Four of these uprights join an aircraft's deck to its payload plate, 113.5 mm below, and each carries a landing leg. Heights count from the payload plate, depths inward from the post's outer face. The leg's bracket is held there, over a 1.5 mm side plate, at heights of 70.5 and 108.5 mm, 15 mm to each side of the middle. In the hardest landing the leg's foot pushes up with 2.06 kN, 94 mm outside the face; the leg bends at that load, and the post must not. A floor plate lies at 5 mm height and is held 17.5 mm deep. Above it, battery rails begin 10.2 mm deep. A battery latch turns on an M4 screw in the end face, 83.5 mm up and 5.5 mm deep. Its 2 mm stop pin sits 3.4 mm lower and 3.4 mm nearer the outer face. On the rear posts the end face takes M3 screws 5 mm deep: an end plate's at heights of 21.5 and 45.5 mm, and a connector housing's at 75 and 95.5 mm. The side plate has M3 screws of its own at 9 and 52.5 mm, 15 mm to each side of the middle, and an M2 screw in the middle at 9 mm. One part should fit every corner. Yearly need: 1,200.

The leg decides this part. About the post's middle its push makes 2,060 x 0.099 = 204 N m, which enters between screw rows 38 mm apart as a couple of 5.4 kN. I estimate 420 MPa in the post. 7075-T6 bears that and 6061 doesn't, so I mill it from 7075.

The rails leave 10 mm of depth. I make the post 38 mm wide, with a 14 x 85 mm window that leaves two columns of 12 x 10 mm in line with the leg's screws. The window saves weight and lets the post spring a little.

The foot is 5 mm thick and reaches 22 mm inward, so that it carries the floor, and 1.5 mm outward, under the side plate. M3 threads in top and foot take the deck and the payload plate. Both end faces have the same holes, latch included, so one part fits all four corners.

The model, in FreeCAD:

```python
"""Cage post."""

import FreeCAD as App
import Part
from FreeCAD import Vector
import math

HINGE_Z = 335
SHEET = 1.5
PITCH = {2: 0.4, 3: 0.5, 4: 0.7, 6: 1}
CLEAR = {2: 2.2, 3: 3.4, 4: 4.5}
BLOCK_H = 36
DECK_Z = HINGE_Z - BLOCK_H / 2
LOWER_T = 2
CAGE_TOP = DECK_Z - LOWER_T
CAGE_FOOT = 201.5
POST_IN, POST_OUT, POST_HALF, POST_FOOT_IN, POST_FOOT_H = 71, 81, 19, 59, 5
POST_X = (POST_IN + POST_OUT) / 2
CAGE_X = POST_OUT + SHEET
POST_WINDOW, POST_WINDOW_Z = (14, 85), 259.5  # the posts see 420 MPa when the struts yield, so that the legs give before the cage
POST_END_Y, POST_SIDE_Y, PLATE_SCREW_Z, LEG_SCREW_Z = 7, 15, (210.5, 254), (272, 310)
END_SCREW_Z, HOUSING_SCREW_Z = (223, 247), (276.5, 297)  # the housing's lower screws pass over the leg screws
FLOOR_Z = CAGE_FOOT + POST_FOOT_H
RAIL_X = 63.5
LATCH_X = 75.5
LATCH_Z = 285
LATCH_PIN_D = 2
LATCH_PIN_R = 4.8
X, Y, Z = Vector(1, 0, 0), Vector(0, 1, 0), Vector(0, 0, 1)
SIDES = (-1, 1)


def hole(at, way, d, depth, point=False):
    """A round hole from at along way; point adds a drill's cone."""
    start = Vector(*at)
    tool = Part.makeCylinder(d / 2, depth, start, way)
    if point:
        tip = Part.makeCone(d / 2, 0, d / 2 / math.tan(math.radians(59)), start + way * depth, way)
        tool = tool.fuse(tip)
    return tool


def tapped(at, way, size, depth):
    """A blind tapped hole, drilled three pitches deeper."""
    drill = hole(at, way, size - PITCH[size], depth + 3 * PITCH[size], point=True)
    return drill.fuse(hole(at, way, size, depth))


def block(xs, ys, zs):
    return Part.makeBox(*(abs(b - a) for a, b in (xs, ys, zs)), Vector(min(xs), min(ys), min(zs)))


def about(middle, size):
    return middle - size / 2, middle + size / 2


LATCH_PIN = (LATCH_X + LATCH_PIN_R * math.cos(math.pi / 4), LATCH_Z - LATCH_PIN_R * math.sin(math.pi / 4))


def make_post():
    """The right-hand post about y = 0; both ends are alike, so that it serves each corner.
    It stands in the aircraft's coordinates: the payload plate's top is z = 201.5, and the post's outer face x = 81."""
    post = block((POST_IN, POST_OUT), about(0, 2 * POST_HALF), (CAGE_FOOT, CAGE_TOP))
    foot = block((POST_FOOT_IN, CAGE_X), about(0, 2 * POST_HALF), (CAGE_FOOT, FLOOR_Z))
    post = post.fuse(foot).removeSplitter()

    window = block((POST_FOOT_IN, CAGE_X), about(0, POST_WINDOW[0]), about(POST_WINDOW_Z, POST_WINDOW[1]))
    window = window.makeFillet(5.5, [e for e in window.Edges if e.BoundBox.XLength > 1 and e.BoundBox.YLength < 0.01 and e.BoundBox.ZLength < 0.01])

    tools = [window]
    tools.append(hole((RAIL_X, 0, CAGE_FOOT), Z, CLEAR[3], POST_FOOT_H))
    tools.append(tapped((POST_OUT, 0, PLATE_SCREW_Z[0]), X * -1, 2, 4.5))
    column = POST_HALF - POST_WINDOW[0] / 2
    for s in SIDES:
        for z in PLATE_SCREW_Z + LEG_SCREW_Z:
            tools.append(hole((POST_IN, s * POST_SIDE_Y, z), X, 3, POST_OUT - POST_IN))
        for z in END_SCREW_Z + HOUSING_SCREW_Z:
            tools.append(hole((POST_X, s * POST_HALF, z), Y * -s, 3, column + 2))
        tools.append(hole((LATCH_X, s * POST_HALF, LATCH_Z), Y * -s, 4, column))
        tools.append(hole((LATCH_PIN[0], s * POST_HALF, LATCH_PIN[1]), Y * -s, LATCH_PIN_D, column))
        tools.append(tapped((POST_X, s * POST_END_Y, CAGE_TOP), Z * -1, 3, 7.5))
        tools.append(tapped((POST_X, s * POST_END_Y, CAGE_FOOT), Z, 3, 7.5))
    for tool in tools:
        post = post.cut(tool)
    return post.removeSplitter()


result = make_post()
Part.show(result)
```
